Design the shell of a robot's largest joint. z runs from the front face along the joint axis. The side port's axis is +x at z 84, its face at x 99. Sizes in mm; screws evenly spaced from the angle given.

- Main bearing: spigot 122 × 15; twelve M5 on 133, 15°.
- Gear ring: 110 across, z 38 to 52; sixteen M5 on 100, 11.25°.
- Seal 65 × 8 from z 52; rotor bearing 65 × 7 from z 62.
- Stator: 115 × 25 from z 76.5.
- Motor's rear carrier: pilot 119, seat z 102.5; six M5 on 129, 30°.
- Port: plate 141.88 across, 7 deep; twelve M6 on 126, 8° from +z toward −y; M3 locating screw on the +z side, 5 behind the face.
- Cap: mouth 154.2, on a rim at z 152.5, rising 10° toward the port.

Four wires, up to 3 thick, pass from port to cap. Peak torque is 433 N m about either axis. Splash, 0 to 40 °C. 2,000 a year.

Two bores meet at right angles in a thin shell, so I cast it. At 2,000 a year a metal die pays, and A356 fills it well.

A partition 17 mm thick, from z 52 to 69, carries gear ring, seal and front rotor bearing. The bearing's seat can be bored in one chucking with the gear's, through the 60.5 mm opening between them, which keeps the two in line.

Behind it a sleeve holds the stator. Its wall is about 4.5 mm thick near the end, and 2.5 mm round the rear carrier's pilot. Cast pockets between sleeve and shell save weight. Six ribs part them and carry the rear carrier's threads. The pockets have 2° of draft. Round the rear the shell is about 5 mm thick.

The port's floor is also pocketed, with 4 mm ribs and a boss round each M6 thread, so that the screws' pull reaches the barrel without a solid block. A slot 20 mm wide leads the wires from the port past the motor.

The slanting rim's face is milled, and a soft seal lies on it. Its lip flares by 0.6 mm and stays as cast outside, where the cap only reaches over it.

CAD program (FreeCAD, mm):

```python
"""Large housing."""

import math
import FreeCAD as App
import Part
from FreeCAD import Vector

PITCH = {5: 0.8, 6: 1}
TAP_DRILL = {5: 4.2, 6: 5}
SEAT = 0.02
BOND = 0.06  # play of a bonded seat
EDGE, LEAD = 0.3, 0.5  # broken edge, lead-in
DRAFT, BORE_DRAFT = 2, 1  # of the castings' pockets and long bores


class LARGE_PORT:
    d = 150
    socket = 142
    deep = 7
    pcd = 126
    count = 12
    m = 6
    length = 16
    phase = 8
    hub = 52
    rib = 4


LOCK_SCREW, LOCK_RISE = 3, 2  # the radial screw, and its height over the socket's floor


class HEAVY_TAIL:
    wall = 13


CARRIER_PILOT, CARRIER_SPIGOT = 4, 3  # over the motor's diameter, and its length
PLATE_RISE = 4
RIBS, RIB_PHASE = 6, 30


class LARGE:
    """The sizes of a drive, with the heights of its stack over the housing's front face."""
    main_flange = 8
    main_body = 122
    main_deep = 15
    main_pcd = 133
    main_count = 12
    main_screw = (5, 12)
    spline = 110
    spline_wide = 14
    spline_pcd = 100
    spline_screw = (5, 25)
    cup_long = 24
    seal = (50, 65, 8)
    shoulder = 2
    bearing = (50, 65, 7)
    motor = 115
    stack = 25
    overhang = 6.5
    rim = 2.8
    sleeve = 124
    carrier_pcd = 129
    carrier_screw = (5, 35)

    cup_z = main_deep - 1
    spline_z = cup_z + cup_long
    wall_z = spline_z + spline_wide
    bearing_z = wall_z + seal[2] + shoulder
    motor_z = bearing_z + bearing[2]
    stack_z = motor_z + 1 + overhang
    deck_z = stack_z + stack + 1
    tail_z = deck_z + overhang
    carrier_z = tail_z + HEAVY_TAIL.wall
    plate_z = carrier_z + PLATE_RISE


SPLINE_COUNT = 16


class LARGE_SHELL:
    drive = LARGE
    port = LARGE_PORT
    barrel = 152
    bore = 141
    front = 84
    reach = 99
    rim = 68.5
    slant = 10
    top = 98
    blend = 5
    slot = 20


FLARE = 0.6
FLARE_LONG = 5
SKIRT_DROP = 1.2


def tan(angle):
    return math.tan(math.radians(angle))


def polar(r, angle):
    return r * math.cos(math.radians(angle)), r * math.sin(math.radians(angle))


def spaced(count, phase=0):
    return [phase + k * 360 / count for k in range(count)]


def circle_of(pcd, angles, z=0, flip=False):
    """Places on a bolt circle; their z points away from the work, their x outward."""
    over = App.Rotation(Vector(1, 0, 0), 180 if flip else 0)
    return [App.Placement(Vector(*polar(pcd / 2, a), z), App.Rotation(Vector(0, 0, 1), a) * over) for a in angles]


def placed(shape, place):
    return shape.transformed(place.toMatrix())


def contour(*corners):
    """A closed turned contour from corners (diameter, z[, chamfer or minus radius]), as points with the middle of the arc that leads there."""
    points = []
    for before, (d, z, *cut), after in zip((corners[-1], *corners), corners, (*corners[1:], corners[0])):
        here = Vector(d / 2, 0, z)
        if not cut:
            points.append((here, None))
            continue
        back, on = ((Vector(p[0] / 2, 0, p[1]) - here).normalize() for p in (before, after))
        half = back.getAngle(on) / 2
        leg = cut[0] if cut[0] > 0 else -cut[0] / math.tan(half)
        middle = None
        if cut[0] < 0:
            middle = here + (back + on).normalize() * (-cut[0] * (1 / math.sin(half) - 1))
        points += [(here + back * leg, None), (here + on * leg, middle)]
    return points


def turned(*corners):
    points = contour(*corners)
    edges = []
    for (a, _), (b, middle) in zip(points, points[1:] + points[:1]):
        curve = Part.LineSegment(a, b) if middle is None else Part.Arc(a, middle, b)
        edges.append(curve.toShape())
    return Part.Face(Part.Wire(edges)).revolve(Vector(0, 0, 0), Vector(0, 0, 1), 360)


def upright(r, long, z=0):
    """A cylinder about the housing's axis, centred on z, with its seam away from the port."""
    return Part.makeCylinder(r, long, Vector(0, 0, z - long / 2)).rotated(Vector(0, 0, 0), Vector(0, 0, 1), 180)


def thread_depth(m, engaged):
    return math.ceil(2 * (engaged + 1.5 * PITCH[m])) / 2


def core_depth(m, deep):
    return deep + math.ceil(4 * PITCH[m]) / 2


def cut_tapped(body, places, m, deep):
    """Blind tapped holes: the thread, and the core hole under it."""
    core, below = TAP_DRILL[m], core_depth(m, deep)
    hole = turned((0, 0), (m, 0), (m, -deep), (core, -deep), (core, -below), (0, -below))
    return body.cut([placed(hole, place) for place in places])


def blade(places, long, wide, high):
    """Drafted ribs that stand out along x from each place and thicken downward."""
    foot = wide / 2 + high * tan(DRAFT)
    side = Part.makePolygon([Vector(0, -foot, -high), Vector(0, foot, -high), Vector(0, wide / 2, 0),
                             Vector(0, -wide / 2, 0), Vector(0, -foot, -high)])
    rib = Part.Face(side).extrude(Vector(long, 0, 0))
    return [placed(rib, place) for place in places]


def coupling_angles(p):
    return spaced(p.count, p.phase)


def coupling_thread(p):
    return thread_depth(p.m, p.length - p.deep)


def cut_socket(body, place, p):
    recess = turned((0, 0), (p.socket + 2 * LEAD, 0), (p.socket, -LEAD), (p.socket, -p.deep), (0, -p.deep))
    body = body.cut(placed(recess, place))
    body = cut_tapped(body, [place * at for at in circle_of(p.pcd, coupling_angles(p), -p.deep)], p.m, coupling_thread(p))
    lock = Part.makeCylinder(LOCK_SCREW / 2, (p.d - p.socket) / 2 + 2,
                             Vector(p.socket / 2 - 1, 0, LOCK_RISE - p.deep), Vector(1, 0, 0))
    return body.cut(placed(lock, place))


def port_place(h):
    """The port's mouth: z points out along the housing's x, x points up."""
    return App.Placement(Vector(h.reach, 0, h.front), App.Rotation(Vector(1, 0, 1), 180))


def on_rim(h, d, rise):
    """The ellipse in which a cylinder of diameter d meets the slanted rim."""
    centre = Vector(0, 0, h.front + h.rim + rise)
    oval = Part.Ellipse(centre + Vector(d / 2, 0, d / 2 * tan(h.slant)), centre + Vector(0, d / 2, 0), centre)
    return Part.Wire(oval.toShape())


def t_body(barrel, port, front, reach, blend):
    side = Part.makeCylinder(port / 2, reach)
    side = placed(side, App.Placement(Vector(0, 0, front), App.Rotation(Vector(1, 0, 1), 180)))
    body = upright(barrel / 2, 3 * barrel, front).fuse(side)
    return body.makeFillet(blend, [e for e in body.Edges if type(e.Curve) not in (Part.Circle, Part.Line)])


def housing_skin(h):
    """The outside of a T-housing"""
    r, lip, collar = h.barrel / 2, h.barrel + 2 * FLARE, h.port.d

    # the collar at the output end, behind which a crease sweeps round the barrel
    start, end = Vector(-1.1 * r, 0, 0.52 * r), Vector(1.05 * r, 0, -0.08 * r)
    crease = Part.Arc(start, Vector(0, 0, 0.39 * r), end).toShape()
    below = Part.makePolygon([end, Vector(1.05 * r, 0, -r), Vector(-1.1 * r, 0, -r), start])
    collar_side = Part.Face(Part.Wire([crease, *below.Edges]))
    # drafted toward both halves of the die
    left, right = [collar_side.extrude(Vector(0, side, tan(DRAFT)) * (2 * r)) for side in (-1, 1)]
    step = left.fuse(right).removeSplitter().cut(upright(collar / 2, 4 * r))

    flare = Part.makeLoft([on_rim(h, h.barrel - 1, -FLARE_LONG - 2.5), on_rim(h, lip, -SKIRT_DROP - 1), on_rim(h, lip, 10)], True, True)
    skin = t_body(h.barrel, h.port.d, h.front, h.reach, h.blend).fuse(flare).cut(step)

    # trimmed to the front face and to the slanted rim
    under = Part.makeBox(4 * r, 4 * r, 4 * r, Vector(-2 * r, -2 * r, -4 * r))
    over = Part.makeBox(4 * r, 4 * r, 4 * r, Vector(-2 * r, -2 * r, 0))
    over = placed(over, App.Placement(Vector(0, 0, h.front + h.rim), App.Rotation(Vector(0, 1, 0), -h.slant)))
    return skin.cut(under).cut(over)


def gap_floor(d):
    return d.wall_z + d.spline_screw[1] - d.spline_wide


def sleeve_pockets(h):
    """The cast pockets between the motor's sleeve and the shell, parted by the ribs that the carrier is screwed to"""
    d = h.drive
    top, floor = d.deck_z, gap_floor(d)
    lean = 2 * (top - floor) * tan(DRAFT)
    inner, outer = d.sleeve, h.bore - 1.5
    ribs = blade(circle_of(2 * d.motor / 3, spaced(RIBS, RIB_PHASE), top), h.bore / 2, 2.2 * d.carrier_screw[0], top - floor + 1)
    pockets = turned((inner, top), (inner + lean, floor, -1.5), (outer - lean, floor, -1.5), (outer, top))
    return pockets.cut(ribs)


def port_pockets(h):
    """The cast pockets between the ribs of the side port"""
    p = h.port
    top, floor = -p.deep, 0.3 * h.barrel - h.reach

    def grown(d, z, way):
        return d + way * 2 * (-p.deep - z) * tan(DRAFT)

    boss = turned((0, top), (2.4 * p.m, top), (grown(2.4 * p.m, floor, 1), floor - 1), (0, floor - 1))
    hub = turned(*[(grown(d, z, way), z) for d, way, z in ((p.hub, -1, top), (p.hub + 2 * p.rib, 1, top), (p.hub + 2 * p.rib, 1, floor - 1), (p.hub, -1, floor - 1))])
    spokes = [a for a in coupling_angles(p) if abs(polar(p.hub / 2, a)[1]) > h.slot / 2 + p.rib / 2 or polar(1, a)[0] < 0]  # none across the cable slot
    ribs = blade(circle_of(p.hub + p.rib, spokes, top), p.d / 2, p.rib, top - floor + 1)
    outside = p.pcd + p.m
    pockets = turned((0, top), (outside, top), (grown(outside, floor, -1), floor), (0, floor))
    pockets = pockets.cut([hub, *ribs])
    pockets = pockets.cut([placed(boss, at) for at in circle_of(p.pcd, coupling_angles(p))])
    return placed(pockets, port_place(h)).cut(upright(h.barrel / 2 - 0.5, 3 * h.barrel, h.front))


def shell_bore(h, z):
    """Above the deck the shell stays as it is cast."""
    return h.bore + 2 * (z - h.drive.deck_z) * tan(BORE_DRAFT)


def housing_bore(h):
    """The room in a housing, from the front to the cap's end"""
    d = h.drive
    lip, seat, top = d.bearing[1] - 0.3 * (d.bearing[1] - d.bearing[0]), d.bearing[1] + SEAT, h.front + h.top
    pilot, ledge = d.motor + CARRIER_PILOT, d.deck_z - CARRIER_SPIGOT - EDGE
    return turned((0, 0), (d.main_body + 2 * LEAD, 0), (d.main_body, LEAD), (d.main_body, d.wall_z - 4), (d.spline, d.wall_z - 4, LEAD),
                  (d.spline, d.wall_z), (d.seal[1], d.wall_z, EDGE), (d.seal[1], d.wall_z + d.seal[2]),
                  (lip, d.wall_z + d.seal[2]), (lip, d.bearing_z), (seat, d.bearing_z), (seat, d.motor_z, EDGE), (d.motor - d.rim, d.motor_z),
                  (d.motor - d.rim, d.stack_z), (d.motor + BOND, d.stack_z), (d.motor + BOND, ledge, LEAD), (pilot, ledge), (pilot, d.deck_z, EDGE),
                  (h.bore, d.deck_z), (shell_bore(h, top), top), (0, top))


def cable_slot(h):
    """The way for the wires from the port into the shell: the heights of its two ends' centres, and the x of its floor."""
    d = h.drive
    return max(h.front, d.wall_z + 4 + h.slot / 2), h.front + h.port.pcd / 2 - 1.6 * h.port.m - h.slot / 2, d.sleeve / 2 + 1


def housing_threads(d):
    """Bolt circles of a housing: diameter, angles, height of the mouth, thread, depth."""
    return ((d.main_pcd, spaced(d.main_count, 180 / d.main_count), 0, d.main_screw[0], thread_depth(d.main_screw[0], d.main_screw[1] - main_grip(d))),
            (d.spline_pcd, spaced(SPLINE_COUNT, 180 / SPLINE_COUNT), d.wall_z, d.spline_screw[0], thread_depth(d.spline_screw[0], d.spline_screw[1] - d.spline_wide)),
            (d.carrier_pcd, spaced(RIBS, RIB_PHASE), d.deck_z, d.carrier_screw[0], thread_depth(d.carrier_screw[0], d.carrier_screw[1] - d.plate_z + d.deck_z)))


def main_grip(d):
    return d.main_flange - d.main_screw[0] - 0.2


h = LARGE_SHELL

low, high, floor = cable_slot(h)
part = housing_skin(h)
part = part.cut(housing_bore(h))
part = part.cut(sleeve_pockets(h))
part = part.cut(port_pockets(h))
part = cut_socket(part, port_place(h), h.port)

half = h.slot / 2
a, b = Vector(floor, -half, low), Vector(floor, -half, high)
c, e = Vector(floor, half, high), Vector(floor, half, low)
slot = Part.Wire([
    Part.LineSegment(a, b).toShape(),
    Part.Arc(b, Vector(floor, 0, high + half), c).toShape(),
    Part.LineSegment(c, e).toShape(),
    Part.Arc(e, Vector(floor, 0, low - half), a).toShape(),
])
part = part.cut(Part.Face(slot).extrude(Vector(h.reach, 0, 0)))

for pcd, angles, z, m, deep in housing_threads(h.drive):
    part = cut_tapped(part, circle_of(pcd, angles, z, flip=z < h.drive.deck_z), m, deep)

result = part
Part.show(result)
```
